- Closes a sealed electronics tray in a wheel pod where mud and water get in; IP65.
- Datum: centre of the tray's opening, on the squeezed seal's outer face.
- Tray: outline 176 x 94 with 6.5 mm corners, rim 8 wide all round. Threads M3 at (±25, ±43), (±75, ±43) and (±84, 0).
- Seal: a flat rubber gasket as wide as the rim, 2 thick, to be squeezed by 0.4 evenly.
- A battery case lies 4.4 mm above the datum and covers most of the lid, so nothing may reach it, screw heads included.
- No connector or cable is mounted on this part.
- It comes off for repairs.
- Needed: 100 a year.

The 4.4 mm under the battery settles the fastening. On a 3 mm lid an M3 button head would reach about 4.65 mm, so the screws are countersunk and the top stays flat, with 1.4 mm to spare.

The countersink then sets the thickness. An M3 head sinks 1.9 mm, which leaves 1.1 mm of a 3 mm sheet under it. A 2 mm sheet would leave almost nothing to clamp with. The thicker sheet also presses the gasket more evenly between screws, which are at most 50 mm apart.

The outline follows the tray's, so the whole rim presses on rubber. With no cable fast to it, the lid lifts away freely for repairs once the battery is out.

A flat plate needs no forming. It is laser-cut from 5052, then drilled and countersunk in a jig, so that all ten heads sit at one depth, and anodised.

The model, in FreeCAD:

```python
"""Tray lid. No lead is fast to it"""

import FreeCAD as App
import Part
from FreeCAD import Vector


def pair(x, y):
    return [(-x, y), (x, y)]


def four(x, y):
    return pair(x, -y) + pair(x, y)


CLEAR = {3: 3.4, 4: 4.5, 5: 5.5, 6: 6.6, 8: 9, 10: 11}  # ISO 273 medium
SINK = 2.24  # ISO 10642 head across, per diameter
SHEET = 3
TRAY_L = 176
TRAY_H = 94
TRAY_WALL = 8
TRAY_CORNER = 6.5
TRAY_PITCH = 50
TRAY_LID_SCREWS = four(TRAY_PITCH / 2, (TRAY_H - TRAY_WALL) / 2) + four(1.5 * TRAY_PITCH, (TRAY_H - TRAY_WALL) / 2) + pair((TRAY_L - TRAY_WALL) / 2, 0)


def holes(shape, z, spots, diameter, depth):
    return shape.cut([Part.makeCylinder(diameter / 2, depth, Vector(x, y, z - depth)) for x, y in spots])


def countersunk(shape, z, spots, size, depth):
    shape = holes(shape, z, spots, CLEAR[size], depth)
    sink = (SINK - 1) * size / 2
    return shape.cut([Part.makeCone(size / 2, SINK * size / 2, sink, Vector(x, y, z - sink)) for x, y in spots])


part = Part.makeBox(TRAY_L, TRAY_H, SHEET, Vector(-TRAY_L / 2, -TRAY_H / 2, 0))
corners = [e for e in part.Edges if e.BoundBox.ZLength > SHEET / 2]
part = part.makeFillet(TRAY_CORNER, corners)
part = countersunk(part, SHEET, TRAY_LID_SCREWS, 3, SHEET)

result = part
Part.show(result)
```
